Each tool for a sports prosthesis screws by its 1/2-20 UNF stud into a part that stays on it and drops into the wrist, 40 a year. From the wrist's rear, its 40 mm bore runs from a floor at 21.1 mm to the face at 64 mm, with a 40 × 33 mm wave washer on the floor, 2.9 mm high when loaded to 74 N; behind lies a 26.2 mm bore with eight 5.5 × 4.15 mm splines up to 10 mm. Two cams of 13 mm radius, centred 24.5 mm off the axis at 40.7 mm when shut, must push the part rearward, and a 6 mm screw tip at 14 mm, midway between two splines, should trap it at any of eight angles; it carries 220 N of pull, 10 N m of twist and 590 N sideways, 55 mm beyond the face, in wet and grit.

The cams need a groove that turns their inward push into a pull. It has 60 degree flanks and a 13 mm bottom radius, and goes down to 21.6 mm diameter. That is the weak section: 590 N × 78 mm gives 46 N m, or 53 MPa with the 13 mm core drilled out, an easy load for 7075.

All the seats are turned in one chucking so that they run true: body 39.7 mm, tail 25.7 mm. Hard anodising protects them from the cams and grit.

Eight 6 mm flutes, 12 mm long, mate with the splines; their flared ends help the part find its step. A neck, 22 mm across and 8 mm wide, takes the screw's tip at each of the eight angles. A 32 mm collar inside the washer stands 0.4 mm off the floor, so a hard push goes straight into the floor and the washer isn't crushed. About 20 mm of thread takes the stud.

The part in FreeCAD (millimetres):

```python
"""Tool plug. Z runs from its tail's end toward the tool; z = 0 lies 1 mm behind the wrist's rear when the cams are shut."""

import math
import FreeCAD as App
import Part
from FreeCAD import Vector

BORE_D, BORE_FLOOR_Z, MOUTH = 40, 21.1, 1  # the wrist's bore; its floor is the washer's seat and the plug's stop
TAIL_BORE_D = 26.2
WASHER_FITTED = 2.9
PIVOT_R = 27.5
PIVOT_Z = 44
CAM_R, CAM_THROW = 13, 4.5
FLANK = 60
PAST_CENTRE = 12
CAM_X = -CAM_THROW * math.sin(math.radians(FLANK - PAST_CENTRE))
CAM_Y = -CAM_THROW * math.cos(math.radians(FLANK - PAST_CENTRE))
PLUG_PLAY, PLUG_L, TAIL_L = 0.3, 40, 25
PLUG_LEAD_R, PLUG_LEAD_L = 0.6, 1
SPLINE_PLAY = 0.25
PLUG_D, TAIL_D = BORE_D - PLUG_PLAY, TAIL_BORE_D - 2 * SPLINE_PLAY
PLUG_Z = BORE_FLOOR_Z + WASHER_FITTED - TAIL_L
STOP_D, STOP_GAP = 32, 0.4  # a collar inside the washer takes a hard push; the cams need 0.1 of the gap to go over centre
STOP_L = WASHER_FITTED - STOP_GAP
GROOVE_R, GROOVE_ROOT_R, GROOVE_EDGE = CAM_R, 10.8, 1.5
GROOVE_Z = PIVOT_Z + CAM_X + (PIVOT_R + CAM_Y - GROOVE_ROOT_R - GROOVE_R) / math.tan(math.radians(FLANK)) - PLUG_Z
GROOVE_APEX_R = GROOVE_ROOT_R + GROOVE_R - GROOVE_R / math.cos(math.radians(FLANK))
GROOVE_HALF = (PLUG_D / 2 - GROOVE_APEX_R) / math.tan(math.radians(FLANK))
NECK_D, NECK_W = 22, 8  # the screw's tip stands in this neck, and holds the tool even if both cams are knocked open
TOOL_THREAD = 12.7
PLUG_CORE_D, PLUG_CORE_L = 13, 44
FLUTES, FLUTE_W, FLUTE_L, FLUTE_ROOT_R = 8, 6, 12, 8.7
FLUTE_CORNER, FLUTE_FLARE, FLUTE_CLOCK = 2.1, 1.5, 22.5
KNOB_Z = 14
NECK_Z = KNOB_Z - PLUG_Z
LEAD_IN = 0.5


def drill_point(d):
    """Height of a 118 degree drill's point."""
    return d / 2 / math.tan(math.radians(59))


def drilled(d, depth):
    """A blind hole above z = 0, with the drill's point."""
    point = Part.makeCone(d / 2, 0, drill_point(d), Vector(0, 0, depth))
    return Part.makeCylinder(d / 2, depth).fuse(point)


def flute_outline(grow=0):
    """One flute seen from the tail's end, open to the outside, and that much larger all round."""
    x, y = FLUTE_W - FLUTE_CORNER, FLUTE_W / 2 - FLUTE_CORNER
    arcs = []
    for i, (cx, cy) in enumerate([(x, y), (-x, y), (-x, -y), (x, -y)]):
        circle = Part.Circle(Vector(FLUTE_ROOT_R + FLUTE_W + cx, cy, 0), Vector(0, 0, 1), FLUTE_CORNER + grow)
        arcs.append(Part.ArcOfCircle(circle, i * math.pi / 2, (i + 1) * math.pi / 2))
    edges = []
    for arc, following in zip(arcs, arcs[1:] + arcs[:1]):
        edges += [arc.toShape(), Part.LineSegment(arc.EndPoint, following.StartPoint).toShape()]
    return Part.Wire(edges)


r, tail, end, neck = PLUG_D / 2, TAIL_D / 2, TAIL_L + PLUG_L, (NECK_Z - NECK_W / 2, NECK_Z + NECK_W / 2)
stop = TAIL_L - STOP_L

# half of the groove, as (r, distance from its middle): its rounded edge, then the end of its round root
flank = math.radians(FLANK)
edge_r, edge_z = r - GROOVE_EDGE, GROOVE_HALF + GROOVE_EDGE * math.tan(flank / 2)
groove = [(edge_r + GROOVE_EDGE * math.cos(a), edge_z - GROOVE_EDGE * math.sin(a)) for a in (0, flank / 2, flank)]
groove.append((GROOVE_ROOT_R + GROOVE_R - GROOVE_R * math.cos(flank), GROOVE_R * math.sin(flank)))
low = [Vector(x, 0, GROOVE_Z - z) for x, z in groove]
high = [Vector(x, 0, GROOVE_Z + z) for x, z in groove]

outline = [(r, end - LEAD_IN), (r - LEAD_IN, end), (0, end),
           (0, 0), (tail - MOUTH, 0), (tail, MOUTH), (tail, neck[0]), (NECK_D / 2, neck[0]), (NECK_D / 2, neck[1]), (tail, neck[1]),
           (tail, stop), (STOP_D / 2 - LEAD_IN, stop), (STOP_D / 2, stop + LEAD_IN), (STOP_D / 2, TAIL_L),
           (r - PLUG_LEAD_R, TAIL_L), (r, TAIL_L + PLUG_LEAD_L)]
section = Part.makePolygon([high[0]] + [Vector(x, 0, z) for x, z in outline] + [low[0]]).Edges
section += [
    Part.Arc(low[0], low[1], low[2]).toShape(),
    Part.LineSegment(low[2], low[3]).toShape(),
    Part.Arc(low[3], Vector(GROOVE_ROOT_R, 0, GROOVE_Z), high[3]).toShape(),
    Part.LineSegment(high[3], high[2]).toShape(),
    Part.Arc(high[2], high[1], high[0]).toShape(),
]
plug = Part.Face(Part.Wire(section)).revolve(Vector(0, 0, 0), Vector(0, 0, 1), 360)

plug = plug.cut(Part.makeCylinder(TOOL_THREAD / 2, end + 2, Vector(0, 0, -1)))
plug = plug.cut(drilled(PLUG_CORE_D, PLUG_CORE_L))

throat = flute_outline()
throat.translate(Vector(0, 0, FLUTE_FLARE))
flare = Part.makeLoft([flute_outline(FLUTE_FLARE), throat], True, True)
flute = Part.Face(throat).extrude(Vector(0, 0, FLUTE_L - FLUTE_FLARE)).fuse(flare)
for i in range(FLUTES):
    plug = plug.cut(flute.rotated(Vector(0, 0, 0), Vector(0, 0, 1), FLUTE_CLOCK + i * 360 / FLUTES))

result = plug.removeSplitter()
Part.show(result)
```
